A selector knob on a 12 mm ground shaft must hold at three positions 90° apart, with at least 0.2 N m but still easy to turn by hand. A sprung 6 mm steel ball does the pressing, with about 12 N when its centre is 18 mm from the shaft's axis, and slides in a boss whose face is 17.5 mm from that axis. The wheel we need for it is fixed by a 3 mm cross pin, 20 mm long, 9 mm to one side of the ball's plane and in line with the first and last positions. There is 21 mm of room on each side of that plane; it works in light oil mist, 1,000 a year.

The ball rubs and drops into the same places for years, so the wheel is 42CrMo4, turned from bar and hardened to 48 HRC. The bore is ground to 12 mm after hardening, which removes any distortion.

The rim is 34 mm across, 0.5 mm inside the boss's face, and 10 mm wide. Three 90° dimples reach down to a radius of 14 mm. A 6 mm ball then rests with its centre at 14 + 3√2 = 18.2 mm. The flank stands at 45°, so turning out of it takes 12 N × 18.2 mm = 0.22 N m, just over what is asked. Each dimple is 6 mm wide at the rim and leaves 2 mm of edge on both sides.

A hub 22 mm across and 8 mm long carries the cross pin away from the dimples, and is just wide enough to bury its 20 mm. Its corner to the disc is rounded to 1 mm, which avoids a quenching crack.

The part in OpenSCAD (millimetres):

```openscad
// Detent wheel. The origin is on the shaft's axis, at the hub's free end;
// the ball's plane is at z = 13, and the first position faces -x.

$fn = 96;

BREAK = 0.5;
QUENCH_R = 0.5;
STATIONS = [0, 90, 180];
SELECTOR_D = 12;
LOBE_HUB = [22, 8];
LOBE_PIN = [3, 20];
// a 90 degree dimple at each station
DETENT_WHEEL_D = 34;
DETENT_WHEEL_T = 10;
DIMPLE_R = 14;
DETENT_BALL = 6;

DETENT_X = -LOBE_HUB[1] - DETENT_WHEEL_T / 2;

hub_d = LOBE_HUB[0];
hub_l = LOBE_HUB[1];
bore = SELECTOR_D / 2;
rim = DETENT_WHEEL_D / 2;
top = hub_l + DETENT_WHEEL_T;
eps = 0.01;

// Rounds the outer corners to r_out and the inner ones to r_in.
module rounded(r_out, r_in) {
    offset(r = r_out) offset(delta = -r_out)
        offset(r = -r_in) offset(delta = r_in)
            children();
}

// Half section of (radius, z).
module section() {
    difference() {
        rounded(BREAK, 2 * QUENCH_R)
            polygon([
                [0, 0], [hub_d / 2, 0], [hub_d / 2, hub_l],
                [rim, hub_l], [rim, top], [0, top]
            ]);
        translate([-eps, -eps])
            square([bore + eps, top + 2 * eps]);
    }
}

module cross_drill(d, z, length) {
    translate([0, 0, z])
        rotate([0, 90, 0])
            cylinder(d = d, h = length, center = true);
}

module dimple() {
    translate([-DIMPLE_R, 0, -DETENT_X])
        rotate([0, -90, 0])
            cylinder(r1 = 0, r2 = DETENT_BALL, h = DETENT_BALL);
}

module wheel() {
    difference() {
        rotate_extrude() section();
        for (station = STATIONS)
            rotate([0, 0, -station]) dimple();
        cross_drill(LOBE_PIN[0], hub_l / 2, hub_d + 2 * eps);
    }
}

wheel();
```
